Where a servo's lead leaves the case, something must close the gap, protect the lead from the edges and take its pull. Distances run outward, in mm, from the inner face of the lower wall.

- Lead: three cores side by side, each 1.25 in diameter, bonded in at assembly.
- Opening: 5.4 wide and 2.9 high, once the case is shut. It is a notch in the lower shell, closed by the straight rim of the upper.
- The lower wall runs from 0 to 1.0 and the upper from 0.1 to 1.1.
- Inside the case, the control board ends 1.1 from the wall.
- The lead is pulled and bent by hand.
- Dust must stay out, from -10 to 60 °C; oil and grease may touch it.
- 100,000 pieces a year.

Moulded NBR seals by being squeezed and resists oil and grease. The neck is as wide as the notch but 3.4 mm high, so closing the case compresses it by 0.5 mm, about 15%.

The two walls are offset by 0.1 mm, and the neck is 1.1 mm long to span both. A flange of 0.8 mm at each end overlaps the opening by 0.4 mm all round. The inner one takes a pull on the lead and stays 0.3 mm clear of the board; the outer one covers the gap.

The slot measures 3.6 × 1.1 mm, against 3.75 × 1.25 mm for the three cores, so the rubber grips them while the bond sets.

Outside, a tapered sleeve 2 mm long keeps the lead from bending sharply at the wall.

The model, in FreeCAD:

```python
"""Grommet. The lead runs along z here, outward; z = 0 is the case's inner wall."""

import math

import FreeCAD as App
import Part
from FreeCAD import Vector

CASE_R = 1.0
WALL = 1.0
BASE_INSET = 0.1
CORE_D = 1.25
GROMMET_W, GROMMET_H, FLANGE, FLANGE_T, SLEEVE_L, SLEEVE_DRAFT = 5.4, 2.9, 0.4, 0.8, 2.0, 3
GROMMET_SQUEEZE, LEAD_GRIP = 0.5, 0.15  # the shells squeeze its neck, and its slot is narrower than the lead
LEAD_SLOT = (3 * CORE_D - LEAD_GRIP, CORE_D - LEAD_GRIP)


def rounded_rectangle(width, height, radius, z):
    x, y = width / 2 - radius, height / 2 - radius
    arcs = []
    for i, (cx, cy) in enumerate(((x, y), (-x, y), (-x, -y), (x, -y))):
        circle = Part.Circle(Vector(cx, cy, z), Vector(0, 0, 1), radius)
        arcs.append(Part.ArcOfCircle(circle, i * math.pi / 2, (i + 1) * math.pi / 2))
    edges = []
    for arc, following in zip(arcs, arcs[1:] + arcs[:1]):
        edges.append(arc.toShape())
        edges.append(Part.LineSegment(arc.EndPoint, following.StartPoint).toShape())
    return Part.Wire(edges)


neck = WALL + BASE_INSET
neck_h = GROMMET_H + GROMMET_SQUEEZE
grommet = Part.makeBox(GROMMET_W, neck_h, neck, Vector(-GROMMET_W / 2, -neck_h / 2, 0))

flanges = []
for z, way in ((0, -1), (neck, 1)):
    profile = rounded_rectangle(GROMMET_W + 2 * FLANGE, GROMMET_H + 2 * FLANGE, FLANGE, z)
    flanges.append(Part.Face(profile).extrude(Vector(0, 0, way * FLANGE_T)))

sleeve_z = neck + FLANGE_T
inset = SLEEVE_L * math.tan(math.radians(SLEEVE_DRAFT))
sleeve = Part.makeLoft(
    [
        rounded_rectangle(GROMMET_W, GROMMET_H, CASE_R, sleeve_z),
        rounded_rectangle(GROMMET_W - 2 * inset, GROMMET_H - 2 * inset, CASE_R - inset, sleeve_z + SLEEVE_L),
    ],
    True,  # solid
    True,  # ruled
)
grommet = grommet.multiFuse(flanges + [sleeve]).removeSplitter()

slot_r = LEAD_SLOT[1] / 2
slot_x = LEAD_SLOT[0] / 2 - slot_r
a = Vector(-slot_x, -slot_r, -FLANGE_T)
b = Vector(slot_x, -slot_r, -FLANGE_T)
c = Vector(slot_x, slot_r, -FLANGE_T)
d = Vector(-slot_x, slot_r, -FLANGE_T)
slot = Part.Wire([
    Part.LineSegment(a, b).toShape(),
    Part.Arc(b, Vector(slot_x + slot_r, 0, -FLANGE_T), c).toShape(),
    Part.LineSegment(c, d).toShape(),
    Part.Arc(d, Vector(-slot_x - slot_r, 0, -FLANGE_T), a).toShape(),
])
grommet = grommet.cut(Part.Face(slot).extrude(Vector(0, 0, 2 * FLANGE_T + neck + SLEEVE_L)))

result = grommet
Part.show(result)
```
